- Closes the battery bay in the underside of a robot vacuum cleaner. The user opens it with an ordinary screwdriver.
- Datum: robot's centre and floor, mm; front toward -y.
- Opening: x -99 to -72, y -32 to 40. A rebate 1.5 deep surrounds it in the underside (z 6), 29.4 wide from y -34 to 41.2, with a rounded bay 10.4 wide that runs on to y 47.4.
- A boss for a 2.2 screw stands at (-85.5, 43.6).
- At the front edge, x -85.5, there is free room above the 1.8 thick floor plate, 10.8 wide, 2.4 high and 4 deep. Over the same width the rebate's ledge and the bay's front wall are cut away, from y -34 back and up to z 9.8, so the room opens into the bay.
- Cell: 18.6 across, 67 long, along y at x -81.8, lowest point z 7.5. With its foam pad it presses down with at most 2 N. A plug also rests on the door, at x -98 to -92.
- The door must not hang below the underside.
- 200,000 a year.

One screw is quicker for the user than two, so the front edge hooks in and only the rear is screwed. The door is an ABS moulding, 1.5 thick, which fills the rebate flush with 0.2 of clearance all round, except under the tab, where the gap is 0.8.

At the front a tab, 10 wide, steps up and reaches about 2 over the floor plate. The door goes in tilted and then swings shut. The mould's parting face steps up under the tab, so the hook needs no slide.

Two ribs run lengthwise under the cell, 6.3 either side of its axis. The cell is round, so they can rise 1.6 beside its lowest point without touching it. They stiffen the plate against the 2 N over its length of 75.

The rear tongue carries a plain 2.5 hole for the screw. The head stands 1.8 below the underside, which I accept, as it is still 4.2 above the floor.

CAD program (CadQuery, mm):

```python
"""Battery door."""

import math
import cadquery as cq

WALL = 1.8  # the chassis's floor plate
THIN = 1.5  # the door's plate
RIB = 1.1
DRAFT = 1  # degrees
RIB_DRAFT = 0.6  # degrees, on ribs, bosses and bores
UNDER = 6  # floor clearance
FLOOR = UNDER + WALL
SCREW_HOLE = 2.5
BAY_X = -85.5
BAY_W = 27
BAY_Y0 = -32
BAY_Y1 = 40
CELL_L = 67
CELL_X = -81.8
CELL_Y = -27.6
DOOR_SCREW, DOOR_TAB = (BAY_X, 43.6), 10


def lean(height, angle=DRAFT):
    return abs(height) * math.tan(math.radians(angle))


BAY_X0, BAY_X1 = BAY_X - BAY_W / 2, BAY_X + BAY_W / 2


def plate(x0, x1, y0, y1, radius):
    """A rounded plate, drawn in by the draft from its top down to its underside."""
    outline = cq.Sketch().rect(x1 - x0, y1 - y0).vertices().fillet(radius)
    return (
        cq.Workplane("XY", origin=((x0 + x1) / 2, (y0 + y1) / 2, UNDER + THIN))
        .placeSketch(outline)
        .extrude(-THIN, taper=DRAFT)
    )


front, half = BAY_Y0 - 1.8, DOOR_TAB / 2

door = plate(BAY_X0 - 1, BAY_X1 + 1, BAY_Y0 - 1.8, BAY_Y1 + 1, 1).union(
    plate(BAY_X - 5, BAY_X + 5, BAY_Y1 - 4, DOOR_SCREW[1] + 3.6, 3.5)
)

notch = (
    cq.Workplane("XY", origin=(BAY_X, front - 0.2, UNDER))
    .rect(DOOR_TAB, 1.6)
    .extrude(THIN)
)
door = door.cut(notch)

# the tab hooks over the chassis's floor
tab = (
    cq.Workplane("YZ", origin=(BAY_X, 0, 0))
    .polyline([
        (front + 0.6, UNDER + THIN),
        (front + 3, UNDER + THIN),
        (front + 2.6, FLOOR + 1.3),
        (front - 2.4, FLOOR + 1.1),
        (front - 2.4, FLOOR + 0.3),
        (front - 1.8, FLOOR + 0.05),
        (front + 0.6, FLOOR + 0.05),
    ])
    .close()
    .extrude(half, both=True)
)
door = door.union(tab)

# they stiffen it under the cell
rib_length = CELL_L - 6
rib_height = FLOOR + 1.3 - (UNDER + THIN)
grow = lean(rib_height, RIB_DRAFT)
for side in (-1, 1):
    rib = (
        cq.Workplane("XY", origin=(CELL_X + side * 6.3, CELL_Y + 3 + rib_length / 2, UNDER + THIN))
        .rect(RIB + 2 * grow, rib_length + 2 * grow)
        .extrude(rib_height, taper=RIB_DRAFT)
    )
    door = door.union(rib)

screw_hole = (
    cq.Workplane("XY", origin=(*DOOR_SCREW, UNDER))
    .circle(SCREW_HOLE / 2)
    .extrude(THIN)
)
door = door.cut(screw_hole)

result = door
```
